Two springs in an actuator push this part forward, and it carries two tubes along. 24 a year.

Datum: the springs' seat, forward positive; angles from the right, facing forward, toward up.
- Output tubes: 9.525 mm carbon, 19.5 mm left and right. The part is set along them at assembly, within 1.5 mm either way, then fixed but releasable.
- Springs: 19 mm outside, round these tubes, up to 870 N each.
- Guide tubes: 9.525 mm, 21 mm above and below. It slides on them in pressed bushings, 14.08 mm across and 9.5 mm long, with a 14.6 mm barb 1.6 to 2.9 mm from their front end.
- An 8 mm screw turns in the middle. In overload a 17 mm boss with a 13 mm bore lands round it.
- Frame stop: at 10 mm within 12.2 mm of the horizontal centre line, at 7 mm elsewhere.
- Sensor bracket: flat underside 24.4 mm from the axis at 135°; two M2.5 screws 10 mm apart, at 3.25 mm.

Each spring surrounds the tube that it drives, so its force enters the clamp beside it and hardly bends the plate. That allows 6.5 mm of 6061 aluminium, milled with its bores in common set-ups.

Tubes are held by slit clamps, since the position is only known at assembly. Bosses stand 3.5 mm forward round the output tubes, which makes the clamps 10 mm long and lands them on the frame stop. A stainless M3 screw of class 70 with about 1,500 N, a 1.6 lever and 0.3 friction on two sides holds 1,440 N against 870 N. The friction relies on grip paste.

Bosses on the spring side, 3 mm high, give the guide bushings their full 9.5 mm. They stand there because the frame leaves no room in front.

The centre hole is 15 mm. It clears the screw and leaves a 1 mm ring, 50 mm², for the overload boss. The flank under the sensor bracket stays full and flat; waists open where the slits come out.

The model, in FreeCAD:

```python
"""Front plate.

Z = 0 is its front face and Z runs backward, so the springs' seat, the brief's datum, is at Z = 6.5.
X is to the right, facing forward, and Y is up.
"""

import FreeCAD as App
import Part
from FreeCAD import Vector
from math import acos, cos, degrees, radians, sin

GUIDE_R, OUTPUT_R = 21, 19.5  # guide tubes above and below the screw, output tubes beside it
CLAMP_BORE = 9.55
FLANK = 24.4  # from the screw to the plate's slanted flanks
GUIDE_LOBE = FLANK - GUIDE_R * sin(radians(45))
OUTPUT_LOBE = FLANK - OUTPUT_R * sin(radians(45))
SENSOR_SIDE, FAR_SIDE = 135, -45
GUIDES = [(0, GUIDE_R), (0, -GUIDE_R)]
OUTPUTS = [(OUTPUT_R, 0), (-OUTPUT_R, 0)]
LEAD_IN = 0.3
BUSH_SEAT = 14
BARB_D, BARB_Z, BARB_W, BARB_PLAY = 14.6, 1.6, 1.3, 0.1  # a barb keeps each bushing in when the acetal has crept
PITCH = {2: 0.4, 2.5: 0.45, 3: 0.5, 4: 0.7}
CLEARANCE = {2: 2.4, 2.5: 2.9, 3: 3.4}
MEDIUM = 2.5
CLAMP = 3
SLIT, CLAMP_OFFSET, CLAMP_SPOT = 0.8, 7.4, 6
CLAMP_THREAD = 11
PLATE_T, CLAMP_BOSS, GUIDE_BOSS = 6.5, 3.5, 3
PLATE_HOLE, WAIST_R = 15, 6
PLATE_SLIT_END, PLATE_SCREW_SEAT, PLATE_SCREW_Z = 9, 24.3, 2.2
SENSOR_SCREWS = 10
SENSOR_THREAD = 6
ORIGIN = Vector(0, 0, 0)
UP = Vector(0, 0, 1)
DOWN = Vector(0, 0, -1)


def polar(r, angle):
    return Vector(r * cos(radians(angle)), r * sin(radians(angle)), 0)


def bore(d, depth, place, way):
    """A hole with a lead-in, from this place along way."""
    return [
        hole(d, depth, place, way),
        Part.makeCone(d / 2 + LEAD_IN, d / 2, LEAD_IN, place, way),
    ]


def bushing_seat(depth, place, way):
    """A reamed seat, with the groove for the bushing's barb."""
    groove = place + way * (BARB_Z - BARB_PLAY)
    return bore(BUSH_SEAT, depth, place, way) + [
        hole(BARB_D + 2 * BARB_PLAY, BARB_W + 2 * BARB_PLAY, groove, way)
    ]


def hole(d, depth, place, way):
    return Part.makeCylinder(d / 2, depth, place, way)


def drill_depth(d, thread):
    return thread + 2.5 * PITCH[d]


def tapped(d, thread, place, way):
    """A blind thread and the core hole under it."""
    return [
        hole(d, thread, place, way),
        hole(d - PITCH[d], drill_depth(d, thread), place, way),
    ]


def arc(centre, start, end):
    """The shorter arc about centre from start to end."""
    middle = (start - centre) + (end - centre)
    middle.normalize()
    return Part.Arc(start, centre + middle * (start - centre).Length, end).toShape()


def plate_outline():
    """Full flanks under the sensor and opposite it; waists where the slits open."""
    output, guide = Vector(OUTPUT_R, 0, 0), Vector(0, GUIDE_R, 0)
    span, to_output, to_guide = guide - output, OUTPUT_LOBE + WAIST_R, GUIDE_LOBE + WAIST_R
    swing = degrees(acos((to_output ** 2 + span.Length ** 2 - to_guide ** 2) / (2 * to_output * span.Length)))
    waist = output + App.Rotation(UP, -swing).multVec(span) * (to_output / span.Length)
    near, far = polar(1, SENSOR_SIDE), polar(1, FAR_SIDE)
    flank_start = far * GUIDE_LOBE - guide
    flank_end = output + far * OUTPUT_LOBE
    lobe_end = output + (waist - output) * (OUTPUT_LOBE / to_output)
    hollow_end = guide + (waist - guide) * (GUIDE_LOBE / to_guide)
    guide_end = guide + near * GUIDE_LOBE
    edges = []
    for s in (1, -1):
        edges += [
            Part.LineSegment(flank_start * s, flank_end * s).toShape(),
            arc(output * s, flank_end * s, lobe_end * s),
            arc(waist * s, lobe_end * s, hollow_end * s),
            arc(guide * s, hollow_end * s, guide_end * s),
        ]
    return Part.Face(Part.Wire(edges))


plate = plate_outline().extrude(UP * PLATE_T)

# Clamp bosses outside, bushing bosses inside
clamp_boss = Part.makeCylinder(OUTPUT_LOBE, CLAMP_BOSS, Vector(-OUTPUT_R, 0, -CLAMP_BOSS))
guide_boss = Part.makeCylinder(GUIDE_LOBE, GUIDE_BOSS, Vector(-GUIDE_R, 0, PLATE_T))
plate = plate.multiFuse([
    clamp_boss,
    clamp_boss.rotated(ORIGIN, UP, 180),
    guide_boss.rotated(ORIGIN, UP, 90),
    guide_boss.rotated(ORIGIN, UP, -90),
])

cuts = []
for x, y in OUTPUTS:
    place = Vector(x, y, PLATE_T)
    # Turned so that the seams fall in the slit
    cuts += [tool.rotated(place, UP, 90) for tool in bore(CLAMP_BORE, CLAMP_BOSS + PLATE_T, place, DOWN)]
for x, y in GUIDES:
    cuts += bushing_seat(PLATE_T + GUIDE_BOSS, Vector(x, y, 0), UP)
cuts.append(hole(PLATE_HOLE, PLATE_T, ORIGIN, UP))

# A slit clamp on each output tube
for s in (1, -1):
    slit_y = s * (FLANK / 2 - PLATE_SLIT_END)
    cuts.append(Part.makeBox(SLIT, FLANK, 4 * PLATE_T,
                             Vector(s * OUTPUT_R - SLIT / 2, slit_y - FLANK / 2, -2 * PLATE_T)))
    seat = Vector(s * PLATE_SCREW_SEAT, s * CLAMP_OFFSET, PLATE_SCREW_Z)
    outward, inward = Vector(s, 0, 0), Vector(-s, 0, 0)
    cuts.append(Part.makeCylinder(CLAMP_SPOT / 2, FLANK, seat, outward))
    cuts.append(hole(CLEARANCE[CLAMP], PLATE_SCREW_SEAT - OUTPUT_R, seat, inward))
    cuts += tapped(CLAMP, CLAMP_THREAD, seat, inward)

# Sensor screws in the slanted flank
for side in (1, -1):
    place = polar(FLANK, SENSOR_SIDE) + polar(side * SENSOR_SCREWS / 2, SENSOR_SIDE - 90)
    place.z = PLATE_T / 2
    cuts += tapped(MEDIUM, SENSOR_THREAD, place, polar(-1, SENSOR_SIDE))

for tool in cuts:
    plate = plate.cut(tool)

result = plate.removeSplitter()
Part.show(result)
```
